Four rods hold the upper stages of an air cylinder together; this is one of them. z = 0 is the floor of the blind hole it screws into, in a coupler.

That hole is threaded 5/16-18 UNC from its mouth at z = 18.5 down to z = 2.2; below that it is plain, 6.6 mm across. The rod must stop on the floor, not jam in the last threads. It then passes an 8.3 mm hole in a plate from z = 78 to 100. At the top a sleeve nut, with the same thread, covers z = 168 to 188 and is tightened with 10 N m, which draws the rod to 6 kN. The nut needs at least 9 mm of thread and must not run out of it. A barrel's wall is 7 mm from the rod's axis. Damp, oily workshop air. Number needed: 1,200 a year.

The load asks for an ordinary medium steel: at the 6.34 mm thread root, 6,000 N / 31.6 mm² = 190 MPa. C45 bar of 7.94 mm does that. The ends are turned and threaded, and zinc plating keeps off rust.

The lower end has a dog point, 6 mm across and 4.5 mm long. It passes the unthreaded bottom of the hole and lands on the floor before the thread runs out. That leaves 13 mm of thread engaged and sets the rod's height.

The rod is 178 mm long, so 10 mm stands in the sleeve nut, a little over 9 mm of it full thread. The upper thread is 13 mm long, which leaves 2.75 mm below the nut for tightening.

The lower thread continues 8 mm out of the coupler. Between the threads the shank stays at full diameter and passes the 8.3 mm hole freely.

The part in CadQuery (millimetres):

```python
"""Long tie rod."""

from math import radians, tan
import cadquery as cq

edge_break = 0.3
tie_d = 7.94
tie_pitch = 1.411
tie_tip = 1
tie_thread_h, tie_root_w = 0.8, 0.3
dog_d, dog_len = 6, 4.5  # each rod's dog point lands on the floor of its hole in the coupler
coupler_grip = 14
coupler_depth = coupler_grip + dog_len
long_bare_thread = 8
long_tie_len = 178


def half_section(*points):
    """A closed outline of (radius, height) points, to be revolved about the plane's upright axis."""
    return cq.Workplane("XZ").polyline(points).close()


length = long_tie_len
bare_thread = long_bare_thread

r, dog, root, flank = tie_d / 2, dog_d / 2, tie_d / 2 - tie_thread_h, tan(radians(30))
end, mouth = coupler_depth + bare_thread, tie_root_w / 2 + (tie_thread_h + 0.05) * flank
section = half_section((root, -tie_root_w / 2), (r + 0.05, -mouth), (r + 0.05, mouth), (root, tie_root_w / 2))
groove = section.sweep(cq.Wire.makeHelix(tie_pitch, tie_pitch, r), isFrenet=True)

rod = half_section(
    (0, 0),
    (dog - edge_break, 0),
    (dog, edge_break),
    (dog, dog_len),
    (r, dog_len + r - dog),
    (r, length - tie_tip),
    (r - tie_tip, length),
    (0, length),
).revolve(360, (0, 0, 0), (0, 1, 0))
for turn in range(1, int(bare_thread / tie_pitch) + 2):
    rod = rod.cut(groove.translate((0, 0, end - turn * tie_pitch)))

result = rod
```
